- Body of a mower's drive wheel, between a steel hub and a rubber tyre.
- Datum: the wheel axis and the hub's inner end; outward is positive, in mm.
- Hub: 28 long, a 20 mm hexagon with 16 mm round ends, each 3 long. It must never come loose.
- Tyre: from -7 to 42, bore 191.4. Inside it has ten lengthwise grooves, 4.4 wide and reaching radius 97.8, and one groove round the bore at 25 to 28, reaching radius 97.
- Cap: clips in from outside. Its foot stands at 28; its bead is 186.3 in diameter and ends at 39.4.
- The drive's fixed nose, 29 in diameter, ends at -8.
- Torque 4.5 N·m, 9 at peak, both ways; knocks of 120 N.
- Mud, water and sun. 40,000 a year.

The steel hub goes into the mould and PP-GF30 is injected round it, so nothing can work loose. At 9 N·m the 20 mm hexagon presses on the plastic with less than 10 MPa.

A 3 mm web at 25 to 28 joins hub and rim. Behind it, ten ribs of 2.6 mm and a ring carry the knocks from rim to hub. On the rim, ten keys 4 mm wide drive the tyre through its grooves, and a ridge of 97.3 mm radius keeps it from walking off sideways.

The cap snaps behind ten small hooks, which overlap its bead by 0.5 mm. Such undercuts would normally need slides. A window through the web under each hook lets a blade of the core reach it instead, and the mould opens straight. The windows' free sides lean 3.5 degrees where core and cavity shut.

The model, in FreeCAD:

```python
"""Wheel body. The axle lies along z, outward is +z, and the hub's inner end is at z = 160."""

import math
import FreeCAD as App
import Part
from FreeCAD import Vector

RIB_DRAFT = 0.6
SHUT_DRAFT = 3.5  # edges along which the mould's halves shut on each other
ROUND = 1.4
TYRE_Y = (153, 202)
RIM_R = 96
TYRE_KEYS = 10
WEB_Y, HOOK_Y = 185, 199.4
RIM_RIDGE = [(RIM_R + 0.05, WEB_Y + 0.3), (RIM_R + 1.3, WEB_Y + 0.5), (RIM_R + 1.3, WEB_Y + 1.3), (RIM_R + 0.05, WEB_Y + 2.7)]  # keeps the tyre from walking off
CAP_R = 93
HEX_Y = (160, 184.5)
HUB_AF, HUB_END, HUB_BOSS = 20, (16, 3), 28  # the steel hub in each wheel: its hexagon, diameter and length of its round ends, and the plastic round it


def oblong(x0, x1, y0, y1, z):
    return [Vector(x0, y0, z), Vector(x1, y0, z), Vector(x1, y1, z), Vector(x0, y1, z)]


def lean(height, draft=RIB_DRAFT):
    return abs(height) * math.tan(math.radians(draft))


def closed(points):
    return Part.makePolygon(points + points[:1])


def stack(*outlines):
    """A solid with straight flanks from outline to outline."""
    return Part.makeLoft([closed(points) for points in outlines], True, True)


def web(x0, x1, z0, tops, thick):
    """A rib along x that hangs from z0 as far as the two heights of its ends."""
    ends = []
    for x, top, inward in ((x0, tops[0], 1), (x1, tops[1], -1)):
        thin, tip = thick / 2 - lean(top - z0), x + inward * lean(top - z0)
        ends.append([Vector(x, -thick / 2, z0), Vector(x, thick / 2, z0), Vector(tip, thin, top), Vector(tip, -thin, top)])
    return stack(*ends)


def around(shape, count, first=0):
    return [shape.rotated(Vector(0, 0, 0), Vector(0, 0, 1), first + k * 360 / count) for k in range(count)]


def inside_corners(shape, radius, least=48):
    """The edges within the radius at which two faces meet in a hollow at more than the least angle."""
    found = []
    for edge in shape.Edges:
        middle = edge.valueAt((edge.FirstParameter + edge.LastParameter) / 2)
        if math.hypot(middle.x, middle.y) >= radius:
            continue
        faces = shape.ancestorsOfType(edge, Part.Face)
        if len(faces) != 2:
            continue
        a, b = [face.normalAt(*face.Surface.parameter(middle)) for face in faces]
        # Beside a hollow edge this point lies in the material, beside an outer edge it lies in the air
        if math.degrees(a.getAngle(b)) > least and shape.isInside(middle + (a - b) * 0.01, 1e-6, False):
            found.append(edge)
    return found


def hook_windows():
    """Above the web, their three free sides lean as a shut-off must."""
    def level(z):
        steep = lean(HOOK_Y - max(z, WEB_Y), SHUT_DRAFT) + lean(WEB_Y - min(z, WEB_Y))
        gentle = lean(HOOK_Y - z)
        return oblong(CAP_R - 1.5 - steep, CAP_R + 0.45 + gentle, -5.2 - steep, 5.2 + steep, z)

    top, middle, bottom = [level(z) for z in (HOOK_Y, WEB_Y, TYRE_Y[0] - 1)]
    outlines = [top, bottom, [top[1], middle[1], bottom[1], bottom[2], middle[2], top[2]]]
    for upper, lower in ((top, middle), (middle, bottom)):
        for i, j in ((0, 1), (2, 3), (3, 0)):
            outlines.append([upper[i], upper[j], lower[j], lower[i]])
    window = Part.makeSolid(Part.makeShell([Part.Face(closed(points)) for points in outlines]))
    return around(window, TYRE_KEYS, 180 / TYRE_KEYS)


def hexagon(across_flats, z):
    r = across_flats / math.sqrt(3)
    return [Vector(r * math.cos(math.radians(60 * k)), r * math.sin(math.radians(60 * k)), z) for k in range(6)]


def hub_outside():
    d, length = HUB_END
    z0, z1 = HEX_Y[0], WEB_Y + 3
    prism = Part.Face(closed(hexagon(HUB_AF, z0 + length))).extrude(Vector(0, 0, z1 - z0 - 2 * length))
    prism = prism.makeFillet(1, [e for e in prism.Edges if e.BoundBox.ZLength > 1])
    return Part.makeCylinder(d / 2, z1 - z0, Vector(0, 0, z0)).fuse(prism)


y0, y1 = TYRE_Y
profile = [(0, HEX_Y[0]), (HUB_BOSS / 2 - 0.3, HEX_Y[0]), (HUB_BOSS / 2, WEB_Y), (RIM_R - 3.4, WEB_Y), (RIM_R - 2.8, y0), (RIM_R - 0.3, y0), *RIM_RIDGE, (RIM_R - 0.1, y1),
           (CAP_R + 0.4, y1), (CAP_R + 0.2, WEB_Y + 3), (0, WEB_Y + 3)]
wheel = Part.Face(closed([Vector(x, 0, z) for x, z in profile])).revolve(Vector(0, 0, 0), Vector(0, 0, 1), 360)

ribs = around(web(HUB_BOSS / 2 - 1, RIM_R - 2, WEB_Y + 1, (HEX_Y[0] + 2, y0 + 8), 2.6), TYRE_KEYS)
foot = Vector(0, 0, WEB_Y - 16)
round_rib = Part.makeCone(51 - lean(17), 51, 17, foot).cut(Part.makeCone(48.5 + lean(17), 48.5, 17, foot))
wheel = wheel.fuse(ribs + [round_rib])
wheel = wheel.makeFillet(ROUND, inside_corners(wheel, RIM_R - 1))

# Hooks for the cap, each over a window
hook = stack(oblong(CAP_R - 0.35, CAP_R + 1, -5, 5, HOOK_Y), oblong(CAP_R + 0.3, CAP_R + 1, -4.8, 4.8, y1 - 0.2))
wheel = wheel.fuse(around(hook, TYRE_KEYS, 180 / TYRE_KEYS))
wheel = wheel.cut(hook_windows())

inset = lean(WEB_Y + 1.5 - (y0 + 1))
key = stack(oblong(RIM_R - 2, RIM_R + 1.7, -2, 2, WEB_Y + 1.5),
            oblong(RIM_R - 2 + inset, RIM_R + 1.7 - inset, -2 + inset, 2 - inset, y0 + 1))
wheel = wheel.fuse(around(key, TYRE_KEYS))
wheel = wheel.cut(hub_outside())

result = wheel.removeSplitter()
Part.show(result)
```
